The turning top of a toy robot, on which a 30 g paper figure stands. It must carry a child's hand on its own bearing and look plain from above.

Heights are from the top face of the fixed ledge that it runs on.

- Ledge: bore radius 28.6, underside at −1.4. The ring round it has bore radius 30.75 and its top at +2.0.
- A carrier below turns the disc 90° each way. Its plate's top lies at −1.7 and its magnet pockets end at +0.4. The plate's rim, of radius 30.5, lies under the ledge and holds the disc down. The magnets must act through the disc.
- The carrier is fixed by four 2 mm screws at radius 23.5, 90° apart. Its sunk cups, 4.2 across, seat on the disc at −4.5, and the screws reach −0.1.
- A drive screw's head at the centre reaches −0.1.
- Loads: 50 N down anywhere, 90 N up at the edge.
- Yearly need: 20,000.

A hand's push should go into the ledge and not into the drive. A bead at radius 29.5 runs on the ledge, and a skirt of radius 28.3 turns in its bore with 0.3 mm of play.

The disc is a 2 mm plate of white ABS, 60.5 mm across, which leaves a 0.5 mm gap to the ring. The magnets must act through these 2 mm, which needs a test. Everything else hangs from its underside along the mould's pull, so the upper face stays plain.

Four bosses, 4 mm across, take the screws. Levered at the edge, 90 N becomes about 100 N on the nearest one: 100 / 9.4 mm² = 11 MPa.

The middle is the weak spot. Alone, the plate would sink about 1.3 mm under 50 N, and the drive screw is 0.6 mm below it. The carrier's pockets meet the plate after 0.1 mm and share the load, but this needs a test.

The part in CadQuery (millimetres):

```python
"""Top disc. Here z = 0 is the ground under the robot, and the ledge's top face lies at z = 72.5."""

from math import cos, radians, sin, tan
import cadquery as cq

wall = 2.0
rib = 1.2
draft = 0.7
play = 0.3
lead_in = 0.4
pilot_d = 1.6
ring_z = 72.5
disc_r = 30.25
disc_top = 75
disc_z = disc_top - wall
ledge_r, ledge_t = 28.6, 1.4  # the disc's own bearing, which takes all its load
bead_r, bead_w = 29.5, 1  # the disc runs on this bead
carrier_top = ring_z - ledge_t - play
disc_screw_r, disc_boss_d, disc_boss_z = 23.5, 4, 68


def polar(r, angle):
    """A place in plan; the angle runs from the front toward the robot's left."""
    return r * sin(radians(angle)), -r * cos(radians(angle))


corners = (45, 135, 225, 315)
disc_screws = [polar(disc_screw_r, a + 45) for a in corners]


def peg(d, root, tip):
    """A drafted boss or core pin, d across at its tip."""
    length = abs(tip - root)
    return cq.Solid.makeCone(d / 2 + length * tan(radians(draft)), d / 2, length, cq.Vector(0, 0, root), cq.Vector(0, 0, tip - root))


def pilot(mouth, end):
    """A pilot hole with its lead-in."""
    start, way = cq.Vector(0, 0, mouth), cq.Vector(0, 0, end - mouth)
    depth, r = abs(end - mouth), pilot_d / 2 + 0.03
    hole = cq.Solid.makeCone(r, r - depth * tan(radians(draft)), depth, start, way)
    return hole.fuse(cq.Solid.makeCone(r + 0.3, r - 0.1, 0.4, start, way))


def make_disc():
    journal = ledge_r - play
    disc = cq.Workplane("XY", origin=(0, 0, disc_z)).circle(disc_r).extrude(wall).faces(">Z").edges().fillet(0.3)
    # the bead runs on the ledge, and the skirt in its bore
    bead = (
        cq.Workplane("XZ")
        .polyline([(bead_r - bead_w / 2, disc_z), (bead_r - bead_w / 4, ring_z), (bead_r + bead_w / 4, ring_z), (bead_r + bead_w / 2, disc_z)])
        .close()
        .revolve(360, (0, 0, 0), (0, 1, 0))
    )
    skirt = (
        cq.Workplane("XZ")
        .polyline([(journal - rib, disc_z), (journal - rib, carrier_top), (journal - lead_in, carrier_top), (journal, carrier_top + lead_in), (journal, disc_z)])
        .close()
        .revolve(360, (0, 0, 0), (0, 1, 0))
    )
    screws = cq.Workplane("XY").pushPoints(disc_screws)
    bosses = screws.eachpoint(peg(disc_boss_d, disc_z, disc_boss_z))
    pilots = screws.eachpoint(pilot(disc_boss_z, disc_z))
    return disc.union(bead).union(skirt).union(bosses).cut(pilots)


result = make_disc()
```
